Four posts hold the two plates of a small turntable's frame apart, which makes four a year. From the lower plate's top face to the upper plate's underside is 83 mm; both plates have a 4.5 mm hole on the post's axis, countersunk on the far side for M4, the lower plate is 4 mm thick and the upper 6 mm, and there is 10 mm from the axis to the nearest plate edge. Each post carries about 6 N downward and 2 N sideways from the drive's torque, in a dry room, and the upper plate must stay parallel to the lower.

The length matters most here: four posts of unequal length would tilt the upper plate. So I turn them from 6061 bar and face all four to 83 mm.

The load hardly counts. At 2 N sideways the bending is about 2 × 83 / 2 = 83 N mm, which gives 0.5 MPa in a 12 mm bar. I choose 12 mm for the end faces: they leave a broad ring round the 4.5 mm plate holes, so the post stands square, and they stay inside the plate's edge.

Both ends are drilled 15 mm deep and tapped M4. An M4 × 14 countersunk screw enters 8 mm through the upper plate and 10 mm through the lower, so one screw length serves both ends. The outer edges are chamfered 0.5 mm so that no burr lifts a post off its plate. The mouths of the two holes are drawn sharp, and the tap would raise a burr there: countersink both to 5 mm before tapping.

The part in build123d (millimetres):

```python
"""Post."""

from build123d import *

UP = (Align.CENTER, Align.CENTER, Align.MIN)
LEAD_IN = 0.5  # chamfer on the outer edge of both ends
BOX_H = 100
CARD = 2
TOP_T, FLOOR_T = 6, 4
BOX_FOOT_H = 5
TOP_Z = BOX_H - CARD - TOP_T
POST_D = 12
POST_L = TOP_Z - FLOOR_T - BOX_FOOT_H
POST_TAP = 12

with BuildPart() as post:
    Cylinder(POST_D / 2, POST_L, align=UP)
    chamfer(post.edges().filter_by(GeomType.CIRCLE), LEAD_IN)
    with Locations(Location((0, 0, POST_L)), Location((0, 0, 0), (180, 0, 0))):
        Hole(4 / 2, POST_TAP + 3)

result = post.part
```
